- Closes the end of a rail robot's body and takes the blow of the track's buffer: 16 J at top speed on the level, and about 46 J within 40 mm at the foot of the ramp, where weight and motors push on, through a 40 mm face centred at height 199.
- Heights count from the underside of the robot's tray, x from its middle.
- Behind it: an upright 4 mm sheet, bent back above height 191, with a window 68 × 57 centred at height 155, and M4 threads at x ±39, heights 118 and 190.
- Beside it: plastic covers, whose edges stand at x ±45.
- Below: a tray rim at height 101. Above: a steel lug crosses at height 208.
- In front: a name plate 72 × 47 × 1, centred at height 155, with M2 screws at x ±32.5, heights 135 and 175.
- Damp, dusty galleries. 240 a year.

A flat plate does the whole job, so I laser-cut it from 3 mm 5052 and paint it. The sheet resists damp and needs no tool.

At 88 wide it leaves 1 mm to the cover on each side. It runs from height 108 to 207: clear of the tray's rim, and 1 mm under the lug. That laps the window by 10 mm at the sides and also puts metal behind more than half of the buffer's face. Just above the window the blow passes straight into the sheet behind; how the free top edge stands up to it is to be tested, at the ramp's 46 J.

With its top at 208 the panel would have no gap under the lug, and its paint alone could keep it from going in. At 207 it still backs about three quarters of the buffer's face.

Four 4.5 holes take the M4 screws. The name plate's screws fall over the window, where a nut couldn't be reached, so those four holes are tapped M2 in the panel itself. Its 3 mm give seven turns of thread.

The model, in CadQuery:

```python
"""End panel, drawn lying flat: y is the height above the tray's underside, and the panel's back lies on z = 0."""

import cadquery as cq

PANEL_W, PANEL_T, PANEL_Z, PANEL_SCREWS = 88, 3, (108, 207), [(x, z) for x in (-39, 39) for z in (118, 190)]  # its top stays 1 under the lug
PLATE_Z = 155
PLATE_SCREWS = [(x, PLATE_Z + z) for x in (-32.5, 32.5) for z in (-20, 20)]
CLEAR = {2: 2.4, 2.5: 2.9, 3: 3.4, 4: 4.5, 5: 5.5, 6: 6.6, 8: 9, 12: 13}

panel = (
    cq.Workplane("XY")
    .center(0, sum(PANEL_Z) / 2)
    .rect(PANEL_W, PANEL_Z[1] - PANEL_Z[0])
    .extrude(PANEL_T)
    .edges("|Z")
    .fillet(2)
)
for d, places in ((CLEAR[4], PANEL_SCREWS), (2, PLATE_SCREWS)):
    panel = panel.cut(cq.Workplane("XY").pushPoints(places).circle(d / 2).extrude(PANEL_T))

result = panel
```
